- This panel closes the right rear corner of a floor-cleaning robot, between the side panel and the rear panel. It carries no load but knocks and wash-down water.
- Datum: x rearward from the machine's reference line, z up from the floor, y out from the centre.
- The side panel ahead has its outer face at y = 319 mm at floor level and leans in 1.5°. Its rear edge runs from x = 16.5 at z = 145 to x = -0.5 at z = 970, and its foot is at z = 141.
- The rear panel, 2 mm aluminium, runs upright at x = 116 from z = 203 to 830, then slopes out to x = 199 at z = 974, where it folds forward with an outside radius of 4 mm. The corner piece becomes one removable cover with it.
- A steel top plate with its upper face at z = 972 has an M5 nut at x = 70, y = 277.
- 300 a year.

The corner must continue the side panel's leaning face and follow the rear panel's kinked edge. A flat blank does both: the laser cuts the profile, and the whole piece is set at 1.5°. It is 2 mm aluminium 5052, the rear panel's metal and thickness, so the two weld together and are coated as one cover.

The front edge runs parallel to the side panel's and leaves a 1 mm seam. The rear edge follows the outer line of the rear panel, up the slope and round the fold at its top, and covers that panel's cut edge. Left plain, the top corner would be a sharp 60° point at hand height, which would stand 4 mm proud of the fold and could cut a hand. It is therefore rounded to 4 mm, flush with the fold. The lower edge starts level with the side panel's foot at 141 mm and rises to 174 mm at the rear.

The only bend is a flange along the top, turned inward at 88.5° so that it lies level on the top plate despite the lean. One 5.5 mm hole in it takes the M5 screw.

The model, in build123d:

```python
"""Right quarter."""

import math
from build123d import *

def sin(a): return math.sin(math.radians(a))


def cos(a): return math.cos(math.radians(a))


def tan(a): return math.tan(math.radians(a))


UP, DOWN, FRONT, REAR, LEFT, RIGHT = (0, 0, 1), (0, 0, -1), (-1, 0, 0), (1, 0, 0), (0, -1, 0), (0, 1, 0)
SIDES = (-1, 1)  # left, right
UNDER = (Align.CENTER, Align.CENTER, Align.MAX)
CLEAR = {3: 3.4, 4: 4.5, 5: 5.5, 6: 6.6, 8: 9}  # clearance holes, ISO 273
HEIGHT = 1100
WAIST_Z = 974
FLANK_Y, FLANK_LEAN, PANEL_T = 319, 1.5, 2  # half width at the floor, lean in degrees
SHELL_Z = 228
TRIM_Z = 203
SKIRT_Z = 141
SEAM_X = (-447, -330)  # rear edge of the white shell, at its foot and at the waist
NOSE = ((SHELL_Z, -673), (750, -632), (WAIST_Z, -598))  # z, x of the nose's centre line
NOSE_CENTRE = -290
NOSE_FULLNESS = 2.65
RECESS_X = -638
RECESS_Z = 428
RECESS_HIGH = 310
RECESS_LEAN = 5.7
RECESS_ROOF = 35
WINDOW_Z = 901
WINDOW_LEAN = 9
REAR_SEAM_X = (17, 0)
REAR_X, REAR_FOOT_Z, OVERHANG_Z, TAIL_X = 116, 174, 830, 199
STOP_X = 70
STOP_Z = 221
POCKET = 46
POCKET_DEEP = 34
CREST_X = 38
CONSOLE_FALL = 36
CONSOLE_LONG = 178
HANDLE_D = 25
HANDLE_Y = 274
HANDLE_BOLTS_Z = (633, 743)
BUMPER_X = -730
BUMPER_END = -490
BUMPER_HALF = 336
BUMPER_FULLNESS = 2.3
BUMPER_Z = 75
BUMPER_TOP = 172
BUMPER_WIDE = 52
BUMPER_SCREWS = (-38, 0, 38)
BUMPER_DRAFT = 2
BASE_Z = 205
BASE_T = 5
BASE_TOP = BASE_Z + BASE_T
SHEET_T = 3
FLOOR_Z = 336
FLOOR_HALF = 268
TOP_Z = WAIST_Z - PANEL_T - SHEET_T
FRONT_WALL_X = -525
REAR_WALL_X = -43
RIB_TURNS = (-66, -24, 24, 66)
FOOT_TURNS = (-53, -29, 29, 53)
DOOR, DOOR_Z = (336, 366), 398
AXLE_X = -60
WHEEL_D = 140
WHEEL_Y = 233
AXLE_BOLTS = 50
WHEEL_PLATE_Y = 194
WHEEL_PLATE_T = 8
CASTOR_X = -645
CASTOR_H = 100
CASTOR_HOLES = (51.5, 61.5)
BRUSH_X = -335
BRUSH_Y = 166
DECK_Z = 116
DECK_T = 5
DECK_TOP = DECK_Z + DECK_T
GUARD_R = 180
GUARD_Z = 90
GUARD_TAIL = (-107, 291)
GUARD_SCREWS, GUARD_TAIL_SCREW, GUARD_TOP_SCREWS = (-49, 2), -150, (47, 260)
HUB_Z = 85
HUB_BOLTS = 44
DRIVE_T = 5
MOTOR_BOLTS = 120
SQUEEGEE_LIFT = 5.5
LIFT_X = -160
LIFT_Z = 95
ROLL_X = 30
ROLL_Z = 95
ROLL_STOP_Y = 30
FRONT_ARC = (-670, 811)
REAR_ARC = (-419, 610)
BEAM_Z = 20
BEAM_T = 38
BLADE_T = 3
STRAP_T = 2
STRAP_SCREWS = {"front": (-24.6, -8, 0, 8, 24.6), "rear": (-31, -16, 0, 16, 31)}  # degrees
MOP_X = 368
MOP_PLATE_Z = 15
BAIL_X = 60
BAIL_Y = 160
SADDLE_Y = 40
SADDLE = (38, 16, 16)
SADDLE_SCREWS = 26
PORTS = {"vacuum": (-140, 885), "suction": (60, 900), "drain": (90, 640)}  # y, z in the dirty tank's rear wall
FAN_LUGS = 176
BUFFER_H = 20
DRAIN_Y = 222
DRAIN_CLIPS_Z = (500, 780)
TRAIN_X = -245
TRAIN_Y = 212
TRAIN_Z = 245
BATTERY, BATTERY_X, BATTERY_EAR, RAIL_H, RAIL_Y, RAIL_SCREWS = (290, 320, 110), -60, 22, 6, 152, 230
CAN = (116, 316, 228)
CAN_X = 48
LIDAR_X, CLIFF, CLIFF_HIGH, CLIFF_TILT, CLIFF_SPLAY = -608, (-471, 138), 18, 54, 5  # the drop sensors look under the bumper, and see the floor 170 ahead of the castor
HINGE_Y = 200
SCREEN = (250, 152)
BOARD_AT = (0, 420)
BOARD_T = 1.6
STANDOFF_H = 10
BOARD_HOLES = ((-80, -50), (80, -50), (-80, 50), (80, 50), (-8, -37), (-8, 47))


def flank_y(z):
    return FLANK_Y - z * tan(FLANK_LEAN)


def seam_x(z):
    return SEAM_X[0] + (SEAM_X[1] - SEAM_X[0]) * (z - SHELL_Z) / (WAIST_Z - SHELL_Z)


def nose_x(z):
    return sum(x * math.prod((z - q) / (p - q) for q, _ in NOSE if q != p) for p, x in NOSE)


def oval(turn, long, wide, fullness):
    """A point on a full oval, so many degrees round from its front."""
    r = (abs(cos(turn)) ** fullness + abs(sin(turn)) ** fullness) ** (-1 / fullness)
    return Vector(-long * r * cos(turn), wide * r * sin(turn))


def nose_skin(turn, z):
    long = NOSE_CENTRE - nose_x(z)
    wide = flank_y(z) / (1 - ((NOSE_CENTRE - seam_x(z)) / long) ** NOSE_FULLNESS) ** (1 / NOSE_FULLNESS)
    return oval(turn, long, wide, NOSE_FULLNESS) + Vector(NOSE_CENTRE, 0, z)


def bumper_skin(turn, z):
    lean = (z - BUMPER_Z) * tan(BUMPER_DRAFT)
    return oval(turn, BUMPER_END + 20 - BUMPER_X - lean, BUMPER_HALF - lean, BUMPER_FULLNESS) + Vector(BUMPER_END + 20, 0, z)


def outward(skin, turn, z):
    return (skin(turn, z + 1) - skin(turn, z - 1)).cross(skin(turn + 0.1, z) - skin(turn - 0.1, z)).normalized()


def inside(skin, turn, z, inset=0.0):
    """The point at height z that lies so far under the skin."""
    n = outward(skin, turn, z)
    return skin(turn, z) - Vector(n.X, n.Y) * (inset / (n.X ** 2 + n.Y ** 2))


def flank_plane(side):
    """The flank's outer face, with z outward."""
    return Plane((0, side * FLANK_Y, 0), x_dir=(-side, 0, 0), z_dir=(0, side * cos(FLANK_LEAN), sin(FLANK_LEAN)))


def on_flank(side, x, z):
    return Vector(x, side * flank_y(z), z)


CONSOLE = Plane((CREST_X, 0, HEIGHT), x_dir=(cos(CONSOLE_FALL), 0, -sin(CONSOLE_FALL)), z_dir=(sin(CONSOLE_FALL), 0, cos(CONSOLE_FALL)))
RECESS = Plane((RECESS_X, 0, RECESS_Z), x_dir=LEFT, z_dir=(-cos(RECESS_LEAN), 0, sin(RECESS_LEAN)))
FORE_EYE = Plane((nose_x(WINDOW_Z), 0, WINDOW_Z), x_dir=LEFT, z_dir=(-cos(WINDOW_LEAN), 0, sin(WINDOW_LEAN)))
DOWN_EYE = Plane(RECESS.from_local_coords((0, RECESS_HIGH + 11 * tan(RECESS_ROOF), 11)), x_dir=LEFT, z_dir=(-sin(RECESS_ROOF + RECESS_LEAN), 0, -cos(RECESS_ROOF + RECESS_LEAN)))
FRONT_WALL = Plane((FRONT_WALL_X, 0, 0), x_dir=LEFT, z_dir=FRONT)
REAR_WALL = Plane((REAR_WALL_X, 0, 0), x_dir=RIGHT, z_dir=REAR)
BACK = Plane((REAR_X, 0, 0), x_dir=RIGHT, z_dir=REAR)
LIFTED = Pos(LIFT_X, 0, LIFT_Z) * Rot(0, -SQUEEGEE_LIFT, 0) * Pos(-LIFT_X, 0, -LIFT_Z)


def seat(point, way):
    return Location(Plane(point, z_dir=way))


def pair(x, y, z, way):
    return [seat((x, side * y, z), way) for side in SIDES]


def grid(place, across, along, z=0.0):
    return [place * Pos(u, v, z) for u in sorted({-across / 2, across / 2}) for v in sorted({-along / 2, along / 2})]


def ring(place, d, count, z=0.0, start=0):
    return [place * Rot(0, 0, start + 360 * k / count) * Pos(d / 2, 0, z) for k in range(count)]


def turned_over(seats):
    return [s * Rot(180, 0, 0) for s in seats]


def moved(place, seats):
    return [place * s for s in seats]


def sunk(seats, depth):
    return [s * Pos(0, 0, -depth) for s in seats]


def arc_seats(arc, radius, turns, z, way):
    return [seat((arc[0] + radius * cos(a), radius * sin(a), z), (way * cos(a), way * sin(a), 0)) for a in turns]


BRUSHES = [Pos(BRUSH_X, side * BRUSH_Y, 0) for side in SIDES]
WHEELS = [Location(Plane((AXLE_X, side * WHEEL_Y, WHEEL_D / 2), x_dir=REAR, z_dir=(0, side, 0))) for side in SIDES]
GUARD_MID = (GUARD_Z + DECK_TOP) / 2
GUARDS = [Pos(BRUSH_X, side * BRUSH_Y, GUARD_MID) * Rot(90 - 90 * side, 0, 0) for side in SIDES]
GUARD_SEATS = [*(seat((GUARD_R * sin(a), GUARD_R * cos(a), 0), (sin(a), cos(a), 0)) for a in GUARD_SCREWS), seat((GUARD_TAIL_SCREW - BRUSH_X, GUARD_TAIL[1] - BRUSH_Y, 0), RIGHT)]
POCKET_PLACE = Location(flank_plane(-1).shift_origin(on_flank(-1, STOP_X, STOP_Z))) * Pos(0, 0, -POCKET_DEEP)
SCREEN_PLACE = CONSOLE.location * Pos(CONSOLE_LONG / 2 + 3, 0) * Rot(0, 0, 90)
CAMERAS = [eye.location * Pos(0, 0, -32) for eye in (FORE_EYE, DOWN_EYE)]
VACUUM = REAR_WALL.location * Pos(*PORTS["vacuum"])
BUFFERS = ring(VACUUM, FAN_LUGS, 3, 0, 30)
TRAIN = [Location(Plane((TRAIN_X, TRAIN_Y - run, TRAIN_Z), x_dir=UP, z_dir=LEFT)) for run in (0, 20, 58, 118, 176)]  # elbow, cock, strainer, valve, manifold
ROLL_STOP = seat((ROLL_X, ROLL_STOP_Y, ROLL_Z), REAR)
EAR_T = 2
UNITS = {"Navigation computer": (FRONT_WALL.location * Pos(0, 580), (190, 130, 48), (206, 100)),
         "DC converter": (FRONT_WALL.location * Pos(-138, 430), (56, 110, 32), (0, 126)),
         "Gyro module": (FRONT_WALL.location * Pos(138, 430), (36, 40, 18), (0, 56)),
         "Wheel driver": (REAR_WALL.location * Pos(166, 786), (120, 100, 40), (136, 70)),
         "Brush and vacuum driver": (REAR_WALL.location * Pos(166, 910), (120, 84, 40), (136, 56)),
         "Main contactor": (REAR_WALL.location * Pos(200, 495), (50, 56, 62), (66, 0)),
         "Main fuse": (REAR_WALL.location * Pos(196, 415), (60, 30, 28), (76, 0)),
         "Dosing pump": (REAR_WALL.location * Pos(-70, 680), (48, 48, 70), (64, 0)),
         "Lidar": (Pos(LIDAR_X, 0, BASE_TOP), (60, 60, 46), (0, 76))}
CLIFF_FEET = [Pos(CLIFF[0], side * CLIFF[1], BASE_TOP) * Rot(0, 0, -side * CLIFF_SPLAY) for side in SIDES]
CLIFF_FACE = Pos(0, 0, CLIFF_HIGH) * Rot(0, CLIFF_TILT, 0)
CLIFF_SCREWS = (0, 46)
CLIFF_BOLTS = pair(34, 20, SHEET_T, UP)
CLIFFS = [foot * CLIFF_FACE for foot in CLIFF_FEET]
BOARD_PLACE = FRONT_WALL.location * Pos(*BOARD_AT, STANDOFF_H)


def unit_seats(*names):
    return [s for name in names for s in grid(UNITS[name][0], *UNITS[name][2], EAR_T)]


def rib_seats(z, level, inset, way):
    return [seat((p.X, p.Y, level), way) for p in (inside(nose_skin, a, z, inset) for a in RIB_TURNS)]


AXLE_SEAT = WHEEL_PLATE_Y - WHEEL_Y  # along the wheel's axis, outward from its middle
FRONT_UNITS = ("Navigation computer", "DC converter", "Gyro module")
REAR_UNITS = ("Wheel driver", "Brush and vacuum driver", "Main contactor", "Main fuse", "Dosing pump")
TOP_TOP, FLOOR_FOOT, FORE_FOOT_Z, DOWN_FOOT_Z = TOP_Z + SHEET_T, FLOOR_Z + SHEET_T, 942, 682
RAIL_X = BATTERY_X + BATTERY_EAR / 2
FRONT_LEG = (-508, 70, 110)
SEATS = {
    "castor": turned_over(grid(Pos(CASTOR_X, 0, CASTOR_H - 2.5), *CASTOR_HOLES)),
    "wheels": turned_over([s for w in WHEELS for s in ring(w, AXLE_BOLTS, 4, AXLE_SEAT - WHEEL_PLATE_T, 45)]),
    "roll stop": [LIFTED * ROLL_STOP],
    "brush motors": turned_over([s for b in BRUSHES for s in ring(b, MOTOR_BOLTS, 4, DECK_Z, 45)]),
    "drive plates": turned_over([s for b in BRUSHES for s in ring(b, HUB_BOLTS, 3, HUB_Z - DRIVE_T, 60)]),
    "shaft ends": turned_over([b * Pos(0, 0, HUB_Z - DRIVE_T) for b in BRUSHES]),
    "guard tops": [s for way in SIDES for s in pair(BRUSH_X + way * GUARD_TOP_SCREWS[0], GUARD_TOP_SCREWS[1], DECK_TOP + SHEET_T, UP)],
    "left skirt": moved(GUARDS[0], GUARD_SEATS), "right skirt": moved(GUARDS[1], GUARD_SEATS),
    "bumper": [seat(inside(bumper_skin, a, BUMPER_TOP, BUMPER_WIDE / 2 - 2), UP) for a in BUMPER_SCREWS],
    "front strap": moved(LIFTED, arc_seats(FRONT_ARC, FRONT_ARC[1] - BLADE_T - STRAP_T, STRAP_SCREWS["front"], BEAM_Z + BEAM_T / 2, -1)),
    "rear strap": moved(LIFTED, arc_seats(REAR_ARC, REAR_ARC[1] + BLADE_T + STRAP_T, STRAP_SCREWS["rear"], BEAM_Z + BEAM_T / 2, 1)),
    "mop lugs": [s for x in (BAIL_X - 10, BAIL_X + 10) for s in pair(x, BAIL_Y + 46, BASE_Z - SHEET_T, DOWN)],
    "saddles": grid(Pos(MOP_X, 0, MOP_PLATE_Z + 4 + SADDLE[2]), SADDLE_SCREWS, 2 * SADDLE_Y),
    "battery rails": grid(Pos(RAIL_X, 0, BASE_TOP + RAIL_H), RAIL_SCREWS, 2 * RAIL_Y),
    "battery": pair(RAIL_X + BATTERY[0] / 2, RAIL_Y, BASE_TOP + RAIL_H + BASE_T, UP),
    "tank floor": [s for x in (-400, -220, -10) for s in pair(x, FLOOR_HALF + 17, BASE_TOP + SHEET_T, UP)],
    "front wall": [*pair(FRONT_WALL_X - 15, 182, FLOOR_FOOT, UP), *pair(FRONT_WALL_X - 15, 75, FLOOR_FOOT, UP)],
    "rear frame": [*pair(REAR_WALL_X + 17, 235, FLOOR_FOOT, UP), *pair(REAR_WALL_X + 17, 90, FLOOR_FOOT, UP)],
    "top plate": [*pair(FRONT_WALL_X - 13, 55, TOP_TOP, UP), *pair(REAR_WALL_X + 17, 245, TOP_TOP, UP), *pair(REAR_WALL_X + 17, 40, TOP_TOP, UP)],
    "top legs": [*pair(FRONT_LEG[0] + 22, sum(FRONT_LEG[1:]) / 2, TOP_TOP + SHEET_T, UP), *pair(5, HINGE_Y - 17, TOP_TOP + SHEET_T, UP)],
    "flank tops": [s for x in (-290, -70) for s in pair(x, 277, WAIST_Z, UP)],
    "flank feet": [s for x in (-425, -335) for s in pair(x, 301, BASE_Z, DOWN)],  # the flanks hook onto these heads
    "rear cover top": [*pair(70, 277, WAIST_Z, UP), *pair(176, 200, WAIST_Z, UP)],
    "rear cover foot": pair(104, 110, TRIM_Z, DOWN),
    "shell top": rib_seats(TOP_Z, TOP_TOP, 23, UP),
    "shell foot": [seat((p.X, p.Y, BASE_Z), DOWN) for p in (inside(nose_skin, a, BASE_TOP, 22) for a in FOOT_TURNS)],
    "handle": [s for z in HANDLE_BOLTS_Z for s in pair(REAR_X + HANDLE_D, HANDLE_Y, z, REAR)],
    "door": grid(BACK.location * Pos(0, DOOR_Z, PANEL_T), DOOR[0] + 22, DOOR[1] - 60),
    "console": [s for run in (40, CONSOLE_LONG - 25) for s in grid(CONSOLE.location * Pos(run, 0), 0, 488)],
    "screen": turned_over(grid(SCREEN_PLACE, SCREEN[0] + 16, SCREEN[1] - 40, -SHEET_T - EAR_T)),
    "front units": unit_seats(*FRONT_UNITS), "rear units": unit_seats(*REAR_UNITS),
    "lidar": unit_seats("Lidar"), "cliff sensors": [s for c in CLIFFS for s in grid(c, *CLIFF_SCREWS, EAR_T)], "cliff brackets": [s for foot in CLIFF_FEET for s in moved(foot, CLIFF_BOLTS)],
    "water valve": grid(Pos(TRAIN_X, TRAIN[3].position.Y - 29, BASE_TOP), 50, 0, EAR_T),
    "camera brackets": [s for z in (FORE_FOOT_Z, DOWN_FOOT_Z) for s in grid(FRONT_WALL.location * Pos(0, z), 70, 0, PANEL_T)],
    "cameras": turned_over([s for c in CAMERAS for s in grid(c, 45, 0, -PANEL_T)]),
    "board": [BOARD_PLACE * Pos(u, v, BOARD_T) for u, v in BOARD_HOLES],
    "vacuum": sunk(BUFFERS, -BUFFER_H - SHEET_T),
    "buffers": turned_over(sunk(BUFFERS, SHEET_T)),
    "can guide": pair(CAN_X + 2, CAN[1] / 2 + 16, FLOOR_Z + PANEL_T, UP),
    "drain clips": [BACK.location * Pos(DRAIN_Y, z, 4) for z in DRAIN_CLIPS_Z],
}


def drill(seats, d, depth=12):
    with Locations(*sunk(seats, -0.5)):
        Cylinder(d / 2, depth + 0.5, align=UNDER, mode=Mode.SUBTRACT)


def window(plane, points, across, along, r=8, depth=12):
    with BuildSketch(plane) as cut:
        with Locations(*points):
            SlotOverall(across, along) if r == along / 2 else RectangleRounded(across, along, r)
    extrude(cut.sketch, amount=depth, both=True, mode=Mode.SUBTRACT)


def outline(points, r=0.0):
    """A face through the points; a third number is that corner's own radius."""
    face = Face(Wire.make_polygon([p[:2] for p in points]))
    face = face if face.normal_at().Z > 0 else Face(Wire.make_polygon([p[:2] for p in reversed(points)]))
    for p in points:
        if radius := p[2] if len(p) > 2 else r:
            face = face.fillet_2d(radius, [face.vertices().sort_by_distance((*p[:2], 0))[0]])
    return face


def pad(plane, face, amount, mode=Mode.ADD, both=False):
    extrude(plane * face, amount=amount, dir=plane.z_dir, both=both, mode=mode)


def flange(a, b, out, inward, t, long, angle=90, mitre=(0, 0)):
    """Bends a leg up from the edge a to b of a sheet's outer face. Gives the leg's far edge on its inner face, and its ways, for a foot."""
    a, b, out, inward = Vector(a), Vector(b), Vector(out).normalized(), Vector(inward).normalized()
    along, way = (b - a).normalized(), out * cos(angle) + inward * sin(angle)
    normal = inward * cos(angle) - out * sin(angle)
    section = Face(Wire.make_polygon([a, b, b + inward * t, a + inward * t]))
    add(Solid.revolve(section, angle, Axis(a + inward * 2 * t, out.cross(inward))))
    p, q = (e + (inward - normal) * 2 * t for e in (a, b))
    add(Solid.extrude(Face(Wire.make_polygon([p, q, q + way * long - along * mitre[1], p + way * long + along * mitre[0]])), normal * t))
    return p + way * long + normal * t, q + way * long + normal * t, way, -normal


BEND = 2 * PANEL_T  # from a flange's outer face to where its bend begins


def flank_panel(side, points):
    plane = flank_plane(side)
    pad(plane, outline([(*tuple(plane.to_local_coords(on_flank(side, *p[:2])))[:2], *p[2:]) for p in points]), -PANEL_T)


def flank_flange(side, a, b, long, **how):
    """A flange turned inward along a to b; the panel lies left of that way, seen from the left flank."""
    inward, a, b = -flank_plane(side).z_dir, on_flank(side, *a), on_flank(side, *b)
    flange(a, b, (b - a).cross(inward) * side, inward, PANEL_T, long, **how)


WAIST_BEND_Z = WAIST_Z - BEND * (1 - sin(FLANK_LEAN))
side = 1

# The top rear corner is rounded like the rear panel's fold, so that no point stands proud of it
corners = [(REAR_SEAM_X[0] + 0.5, SKIRT_Z), (REAR_X, REAR_FOOT_Z), (REAR_X, OVERHANG_Z), (TAIL_X, WAIST_Z, 2 * PANEL_T), (160, WAIST_Z), (160, WAIST_BEND_Z), (REAR_SEAM_X[1] + 0.5, WAIST_BEND_Z)]
with BuildPart() as panel:
    flank_panel(side, corners)
    flank_flange(side, (156, WAIST_BEND_Z), corners[-1], 24, angle=90 - FLANK_LEAN)
    drill(SEATS["rear cover top"], CLEAR[5], 4)
    if side < 0:
        window(Plane(POCKET_PLACE).offset(POCKET_DEEP), [(0, 0)], POCKET, POCKET, r=2, depth=4)

result = panel.part
```
